Cables pass through the middle of the robot's elbow, and they need a fixed sleeve that keeps the gears and grease off them. The sleeve is held on the reducer's output face, which is our datum: a 40 mm bore, an O-ring on a 46 mm circle and four M4 threads on a 56 mm circle, inside a 70 mm wide recess that is 14 mm deep. From there it runs through the reducer, whose 42 mm input bore spins round it at up to 1,100 rpm. It comes out at a housing face 96 mm away. A 40 x 52 x 7 lip seal in that face runs on it, at up to 175°/s. A plastic bush snaps into each mouth: its shank suits a 35 mm bore, and a 35.7 mm bead sits 6 to 8 mm inside. Sixty a year.

A seal lip rubs on this sleeve for life, so I take C45 steel rather than softer aluminium, turned from hollow bar and blackened against rust. Turning leaves a fine spiral that can carry grease past the lip, so the last 12 mm, where the seal runs, are plunge-ground to Ra 0.2 to 0.8 µm before blackening.

The outside is 40 mm less 0.04, to enter the reducer and suit the seal. That leaves 1 mm to the spinning input. With the 35 mm bore, the wall is 2.5 mm. A groove of 35.9 mm, 5.9 to 8.4 mm inside each mouth, catches the bush's bead and still leaves 2 mm of wall.

The sleeve is 98 mm long below its flange, so it stands 2 mm out of the far housing and the whole seal has a surface to run on. Its end is chamfered by 0.8 mm, to open the lip on the way in. The flange, 66 mm across and 5 mm thick, covers the O-ring and fits the recess with 2 mm to spare all round.

CAD program (FreeCAD, mm):

```python
"""Elbow tube."""

import math
import FreeCAD as App
import Part
from FreeCAD import Vector

FIT = 0.04  # comes off every pilot and keyed shaft
CLEARANCE = {4: 4.5}  # ISO 273, medium


def polar(radius, angle):
    return radius * math.cos(math.radians(angle)), radius * math.sin(math.radians(angle))


def ring(circle, count, start=0):
    return tuple(polar(circle / 2, start + 360 * k / count) for k in range(count))


def rod(d, start, end, spot=(0, 0)):
    return Part.makeCylinder(d / 2, end - start, Vector(*spot, start))


def half_section(points):
    corners = [Vector(r, 0, z) for r, z in points]
    return Part.Face(Part.makePolygon(corners + corners[:1]))


TUBE, TUBE_BORE, TUBE_FLANGE, TUBE_LIP = 40, 35, 66, 5
BUSH_GROOVE = (TUBE_BORE + 0.9, -8.4, -5.9)
CARRIER_PILOT = 4
ARM_FACE = 75
ELBOW_RIGHT = -17

length = ARM_FACE + CARRIER_PILOT - ELBOW_RIGHT + 2
edge = 0.8
outer = (TUBE - FIT) / 2
bore = TUBE_BORE / 2
flange = TUBE_FLANGE / 2

# Outer corners are chamfered.
blank = half_section([
    (bore + edge, -length),
    (outer - edge, -length),
    (outer, -length + edge),
    (outer, 0),
    (flange - edge, 0),
    (flange, edge),
    (flange, TUBE_LIP - edge),
    (flange - edge, TUBE_LIP),
    (bore + edge, TUBE_LIP),
    (bore, TUBE_LIP - edge),
    (bore, -length + edge),
]).revolve(Vector(0, 0, 0), Vector(0, 0, 1), 360)

screw_holes = [rod(CLEARANCE[4], 0, TUBE_LIP, spot) for spot in ring(56, 4, 45)]

groove_d, groove_start, groove_end = BUSH_GROOVE
grooves = [
    rod(groove_d, TUBE_LIP + groove_start, TUBE_LIP + groove_end),
    rod(groove_d, -length - groove_end, -length - groove_start),
]

tube = blank
for tool in screw_holes + grooves:
    tube = tube.cut(tool)

result = tube
Part.show(result)
```
